Presses a filled bag down on a gripper's fingers so that it doesn't slide in fast turns.

- Driven by a guided air cylinder with an end plate of 88 x 38 mm; four M6 threads, 14 mm deep, at X ±16, Y ±12 from its centre.
- Force 483 N down, stroke 125 mm, about 0.4 s a stroke. A lumpy bag may push back at one end only.
- A rubber pad is glued to the underside, which must have no screw heads standing out.
- A bag sensor, 20 x 44 mm, stands on top at X 127 and looks down through the plate; two M4 threads at Y ±16.
- Room: 390 mm between levers in X, 360 mm between fingers in Y.
- 60 a year.

A large face spreads the force over the bag, but the plate moves with every cycle. I take 280 x 110 mm in 6 mm 5052-H32, about half a kilogram, laser-cut with 15 mm corners that don't cut a bag.

The worst case is the full 483 N at one end, 96 mm beyond the cylinder's end plate: 46 N m on a section of 660 mm³, or 70 MPa. That is well inside what this alloy bears, so no ribs are needed.

All six screws are countersunk from below, which leaves the underside flat for the pad. The length of 280 mm is also what carries the sensor at X 127: its body ends 3 mm inside the edge. It sees the bag through a 12 mm hole.

The part in CadQuery (millimetres):

```python
"""Press plate."""

import cadquery as cq

CLEAR = {3: 3.4, 4: 4.5, 5: 5.5, 6: 6.6, 8: 9, 10: 11, 12: 13.5, 16: 17.5}
PRESS_L = 280
PRESS_W = 110
PRESS_T = 6
BAG_SENSOR_X = 127
DOWN = (0, 0, -1)

underside = cq.Workplane(cq.Plane((0, 0, 0), (1, 0, 0), DOWN))

plate = (
    cq.Workplane("XY")
    .box(PRESS_L, PRESS_W, PRESS_T, centered=(True, True, False))
    .edges("|Z")
    .fillet(15)
    .copyWorkplane(underside)
    .pushPoints([(x, y) for x in (-16, 16) for y in (-12, 12)])
    .cskHole(CLEAR[6], 2 * 1.12 * 6, 90)
    .copyWorkplane(underside)
    .pushPoints([(BAG_SENSOR_X, y) for y in (-16, 16)])
    .cskHole(CLEAR[4], 2 * 1.12 * 4, 90)
    .copyWorkplane(underside)
    .pushPoints([(BAG_SENSOR_X, 0)])
    .hole(12)  # the sensor looks down through this
)

result = plate
```
